Four of these hang two chain sheaves under the top beam of a forklift's mast, one on each side of each sheave: 800 a year.

Datum is the sheave's axis. The beam's flat underside lies 80 mm above it and reaches from 34 mm behind the axis to 140 in front. The shaft is 25 mm in diameter and passes through all four in line. A sheave is 30 wide, so its face is 15 from its middle; a hose pulley on the same shaft begins at 32.

Each chain pulls 8.4 kN on both sides of its sheave, straight down, at every rated lift. The shaft itself doesn't turn. The beam is weldable structural steel.

A sheave pulls with 2 × 8.4 = 16.9 kN, so each lug hangs 8.4 kN from the beam.

Between sheave and hose pulley there are 17 mm. A 15 mm plate leaves 1 mm on each side. On the shaft it bears with about 24 MPa, and the section through the hole sees 14 MPa.

The beam ends 34 mm behind the axis, so the lug can't widen much that way. Its front edge slopes forwards instead and gives a weld seat 110 long. That seat's middle is 25 in front of the pull, which adds only 7 MPa of bending.

The outline is laser-cut from S355, with the lower corners rounded to R26 and R20. Welding pulls the lugs out of line, so the 25 mm holes are reamed together afterwards; a 0.5 mm lead-in at both ends helps the shaft through.

CAD program (CadQuery, mm):

```python
"""Sheave lug."""

import cadquery as cq

RAISED = 640
INNER_TOP = 1970 + RAISED
SHEAVE_Z = INNER_TOP - 80
PIN_D = 25
LUG_T = 15

top = INNER_TOP - SHEAVE_Z
lug = (
    cq.Workplane("XZ")
    .polyline([(-30, -30), (18, -30), (80, top), (-30, top)])
    .close()
    .extrude(LUG_T / 2, both=True)
)

# A reamed hole through an upright plate, with a lead-in at each end.
lug = lug.faces("<Y").workplane(origin=(0, 0, 0)).hole(PIN_D)
lug = lug.edges("%CIRCLE").chamfer(0.5)

lug = lug.edges("|Y and <X and <Z").fillet(26)
lug = lug.edges("|Y and <Z").edges(">X").fillet(20)

result = lug
```
